Design the platform between battery and main board in a small quadcopter. It roofs the battery bay and carries the board. Measure x from the middle plane, y aft of the centre, z up from the shell seam.

Below: four ABS pillars at (±18, ±11), tops at z -0.3, are drilled for 1.7 mm thread-forming screws. The pack, 28 wide with its top at z -2.4, slides in from the tail as far as y -17; its rear end stays at y 43. It gets warm, and can knock upward with 4 N. A foam pad, 24 x 6 x 3, is glued to your underside from y 11 to 17 and presses on it.

Above: the board is 38 x 38 x 1, underside at z 3.5, with silicone grommets (3 mm bore, tops squeezed to z 5.8) on a 30.5 mm square. Collar-head 1.4 mm screws hold them. Two 1.5 mm battery wires leave it aft at x ±2.5. They are tugged at every charge, and their slack needs a place above the pack. Quantity: 60,000 yearly.

A flat plate with posts suits a plain two-plate mould, so the tray is injection moulded in ABS, 1 mm thick. The main plate is 40 x 38 mm and reaches all four pillars. A 28 mm wide shelf runs on to y 39.5 for the slack wires.

Four posts, 3 mm at the tip, rise to z 5.8 through the grommets. The screws seat on the posts, so the board touches only silicone and tightening cannot crush it further.

A tug on the battery wires must not reach their solder joints. A fork at y 20.5 takes both in slots with flared mouths. The slots are 1.2 mm wide and nip each wire's insulation by 0.3 mm; at the wires' own 1.5 mm they would not grip, and a tug would slide through to the joints. Before the mould is cut, a pull on a sample must show that the wires stay put.

The pack enters from the tail and could peel the foam. A ramp 0.8 mm deep stands just behind the pad and shields its glued edge, and the shelf's rear edge is chamfered underneath. Three slots, 20 x 4 mm, let the pack's heat out.

The model, in CadQuery:

```python
"""Tray. Roof of the battery bay and platform of the main board."""

import math
import cadquery as cq

RIB = 1
RIB_DRAFT = 0.8  # ribs and screw holes; the posts have 0.5
CORNERS = [(1, -1), (-1, -1), (-1, 1), (1, 1)]  # front left, front right, rear right, rear left
CLEAR = 1.95
SMALL_PILOT = 1.1
PCB = 1
PACK_H = 13
PACK_FOOT = -15.4
PAD_W, PAD_Y, PAD_T, PAD_SQUEEZE, PAD_RAMP = 24, (11, 17), 3, 0.3, 0.8  # foam under the tray holds the pack down and lets it swell; a ramp guards its edge
TRAY_FOOT, TRAY_T, TRAY_W, TRAY_SCREW = PACK_FOOT + PACK_H + PAD_T * (1 - PAD_SQUEEZE), 1, 40, (18, 11)
TRAY_TOP = TRAY_FOOT + TRAY_T
SHELF_W, SHELF_END = 28, 39.5  # the slack of the board's battery lead lies here, above the pack
POWER_LEAD, POWER_FORK = 1.5, 20.5  # 20 AWG; a fork on the tray grips it
POWER_NIP = 0.3  # the fork's slots are this much narrower than the wire, and squeeze its insulation
BOARD = 38
BOARD_HOLES = 30.5
BOARD_FOOT = 3.5
BOARD_TOP = BOARD_FOOT + PCB
DAMPER_BORE = 3
DAMPER_TOP = 5.8
BOARD_CORNERS = [(x * BOARD_HOLES / 2, y * BOARD_HOLES / 2) for x, y in CORNERS]
POWER_PADS = [(-2.5, 15.6), (2.5, 15.6)]


def post(x, y, tip, root, d, draft=RIB_DRAFT):
    """An upright boss, or the pin that cores a hole: d across at its tip, and wider toward its root."""
    length = abs(root - tip)
    return cq.Solid.makeCone(
        d / 2,
        d / 2 + length * math.tan(math.radians(draft)),
        length,
        cq.Vector(x, y, tip),
        cq.Vector(0, 0, root - tip),
    )


def rib(x0, x1, y0, y1, tip, root, draft=RIB_DRAFT):
    """An upright rib or pad: that size at its tip, and wider toward its root."""
    grow = abs(root - tip) * math.tan(math.radians(draft))
    return (
        cq.Workplane("XY", origin=((x0 + x1) / 2, (y0 + y1) / 2, root))
        .rect(x1 - x0 + 2 * grow, y1 - y0 + 2 * grow)
        .workplane(offset=tip - root)
        .rect(x1 - x0, y1 - y0)
        .loft(ruled=True)
    )


def pilot(x, y, tip, mouth, d):
    """The drafted hole for a thread-forming screw, d across halfway down."""
    return post(x, y, tip, mouth, d - 0.05)


def fork_slot(x, y, width, foot, top):
    """The slot that leads are pressed into, with a flared mouth, through a rib that stands at y."""
    half = [(width / 2, foot), (width / 2, top - 0.5), (width / 2 + 0.4, top)]
    return (
        cq.Workplane("XZ", origin=(x, y, 0))
        .polyline(half + [(-u, v) for u, v in half[::-1]])
        .close()
        .extrude(RIB, both=True)
    )


shelf = (
    cq.Workplane("XY", origin=(0, SHELF_END / 2, TRAY_FOOT))
    .box(SHELF_W, SHELF_END, TRAY_T, centered=(True, True, False))
    .edges("|Z")
    .fillet(2)
)
tray = (
    cq.Workplane("XY", origin=(0, 0, TRAY_FOOT))
    .box(TRAY_W, BOARD, TRAY_T, centered=(True, True, False))
    .edges("|Z")
    .fillet(3)
    .union(shelf)
    .edges("|Z")
    .edges(cq.selectors.BoxSelector(
        (-SHELF_W / 2 - 0.1, BOARD / 2 - 0.1, TRAY_FOOT - 1),
        (SHELF_W / 2 + 0.1, BOARD / 2 + 0.1, TRAY_TOP + 1),
    ))
    .fillet(2)
)

openings = (
    cq.Workplane("XY", origin=(0, 0, TRAY_FOOT))
    .rarray(9.5, 1, 3, 1)
    .slot2D(20, 4, 90)  # the pack's heat leaves here
    .extrude(TRAY_T)
)
screws = (
    cq.Workplane("XY", origin=(0, 0, TRAY_FOOT))
    .rarray(2 * TRAY_SCREW[0], 2 * TRAY_SCREW[1], 2, 2)
    .circle(CLEAR / 2)
    .extrude(TRAY_T)
)
tray = tray.cut(openings).cut(screws)

# lead-in for the pack
lead_in = (
    cq.Workplane("YZ")
    .polyline([(SHELF_END - 1.5, TRAY_FOOT), (SHELF_END, TRAY_FOOT), (SHELF_END, TRAY_FOOT + 0.5)])
    .close()
    .extrude(SHELF_W / 2, both=True)
)
tray = tray.cut(lead_in)

ramp = PAD_Y[1] + 0.2
guard = (
    cq.Workplane("YZ")
    .polyline([
        (ramp, TRAY_FOOT),
        (ramp, TRAY_FOOT - PAD_RAMP),
        (ramp + 0.6, TRAY_FOOT - PAD_RAMP),
        (ramp + 3, TRAY_FOOT),
    ])
    .close()
    .extrude(PAD_W / 2, both=True)
)
tray = tray.union(guard)

for x, y in BOARD_CORNERS:
    tray = tray.union(cq.Workplane(obj=post(x, y, DAMPER_TOP, TRAY_TOP, DAMPER_BORE, 0.5)))
    tray = tray.cut(cq.Workplane(obj=pilot(x, y, TRAY_FOOT, DAMPER_TOP, SMALL_PILOT)))

for x in (-4.3 - RIB, 4.3):
    tray = tray.union(rib(x, x + RIB, 4, POWER_FORK, TRAY_TOP + 1.2, TRAY_TOP))
tray = tray.union(rib(-5.5, 5.5, POWER_FORK - 0.6, POWER_FORK + 0.6, BOARD_TOP + 2, TRAY_TOP))
for x, _ in POWER_PADS:
    tray = tray.cut(fork_slot(x, POWER_FORK, POWER_LEAD - POWER_NIP, BOARD_FOOT, BOARD_TOP + 2))

result = tray
```
